- First gear of a small servo, on the motor shaft.
- Shaft: Ø1.50 with a flat 0.2 deep. It ends 2.1 above the datum, which is the pinion's lower face.
- Mating wheel: aluminium, 51 teeth, module 0.3, 20°, profile shift −0.4, at 9.0 centres. Its teeth stand from 0.35 to 1.35 above the datum and can float by 0.2.
- Fixed plastic surrounds it at Ø4.5, except towards the wheel, with a ceiling at 2.4.
- Torque 11.5 mN·m at stall, for 2 s. Speed up to 16,600 rpm.
- Greased, and never taken off again.
- Quantity: 100,000 a year.

The centres of 9.0 and the 51-tooth wheel call for 9 teeth of module 0.3. So few teeth would be badly undercut, so the profile is shifted out by 0.4. That also lifts the root to Ø2.19 and leaves (2.19 − 1.49) / 2 = 0.35 of metal round the shaft. Without the shift it would be 0.23.

The tooth force is only 11.5 / 1.35 = 8.5 N, so brass C360 is strong enough. It is turned, broached and hobbed from bar without heat treatment.

The bore is D-shaped and 0.01 tight. The flat carries the torque, and the press fit only has to stop the pinion from creeping along the shaft.

At 2.0 long it uses nearly all of the shaft's end. The wheel's 1.0 face stays fully in mesh wherever it floats, and 0.4 remains under the ceiling. The tip diameter of 3.54 clears the plastic by almost 0.5 a side.

The part in build123d (millimetres):

```python
"""Motor pinion."""

import math
from collections import namedtuple
from build123d import *

pressure_angle, shift = 20, 0.4
backlash = 0.015
Gear = namedtuple("Gear", "module teeth shift backlash addendum", defaults=(backlash, 1))
motor_pinion = Gear(0.3, 9, shift)


def tip_d(gear):
    return gear.module * (gear.teeth + 2 * gear.addendum + 2 * gear.shift)


def root_d(gear):
    return gear.module * (gear.teeth - 2.5 + 2 * gear.shift)


gear_chamfer = 0.1
motor_pinion_len = 2
motor_press = 0.01
motor_flat = 0.2
motor_shaft_d = 1.5


def polar(r, angle):
    return r * math.cos(angle), r * math.sin(angle)


def half_tooth(gear, r):
    """Half the angle that an involute tooth spans at radius r."""
    a = math.radians(pressure_angle)
    b = math.acos(min(gear.module * gear.teeth / 2 * math.cos(a) / r, 1))
    at_pitch = (math.pi / 2 + 2 * gear.shift * math.tan(a) - gear.backlash / gear.module) / gear.teeth
    return at_pitch + (math.tan(a) - a) - (math.tan(b) - b)


def flank_radii(gear, outer, count):
    """Radii along a flank, from the root fillet outward."""
    foot = root_d(gear) / 2 + 0.22 * gear.module
    return [foot + (outer - foot) * k / (count - 1) for k in range(count)]


def tooth_gaps(gear):
    """All the gaps of a gear; a tooth stands on +x."""
    pitch, radii = 2 * math.pi / gear.teeth, flank_radii(gear, tip_d(gear) / 2 + 0.02, 7)
    near = [polar(r, half_tooth(gear, r)) for r in radii]
    far = [polar(r, pitch - half_tooth(gear, r)) for r in radii]
    with BuildSketch() as gap:
        with BuildLine():
            Spline(near)
            Polyline(near[-1], polar(radii[-1] + gear.module, pitch / 2), far[-1])
            Spline(far[::-1])
            ThreePointArc(far[0], polar(root_d(gear) / 2, pitch / 2), near[0])
        make_face()
    with BuildSketch() as gaps:
        with PolarLocations(0, gear.teeth):
            add(gap.sketch)
    return gaps.sketch


def half_section(points):
    """A turned piece's half section from (diameter, z) points."""
    with BuildSketch(Plane.XZ) as section:
        Polygon(*[(d / 2, z) for d, z in points], align=None)
    return section.sketch


def band(d, z0, z1, low=gear_chamfer, high=gear_chamfer):
    """(diameter, z) points of one outside diameter with its chamfers; negative chamfers open a bore's mouth."""
    start = [(d - 2 * low, z0), (d, z0 + abs(low))] if low else [(d, z0)]
    end = [(d, z1 - abs(high)), (d - 2 * high, z1)] if high else [(d, z1)]
    return start + end


motor_pinion_outline = band(tip_d(motor_pinion), 0, motor_pinion_len)


def motor_pinion_hole():
    """It is pressed over the flat of the motor's shaft."""
    with BuildSketch() as hole:
        Circle((motor_shaft_d - motor_press) / 2)
        with Locations((motor_shaft_d / 2 - motor_flat, 0)):
            Rectangle(motor_shaft_d, motor_shaft_d, align=(Align.MIN, Align.CENTER), mode=Mode.SUBTRACT)
    return hole.sketch


with BuildPart() as pinion:
    revolve(half_section([(0, 0), *motor_pinion_outline, (0, motor_pinion_len)]), Axis.Z)
    extrude(tooth_gaps(motor_pinion), motor_pinion_len, mode=Mode.SUBTRACT)
    extrude(motor_pinion_hole(), motor_pinion_len, mode=Mode.SUBTRACT)

result = pinion.part
```
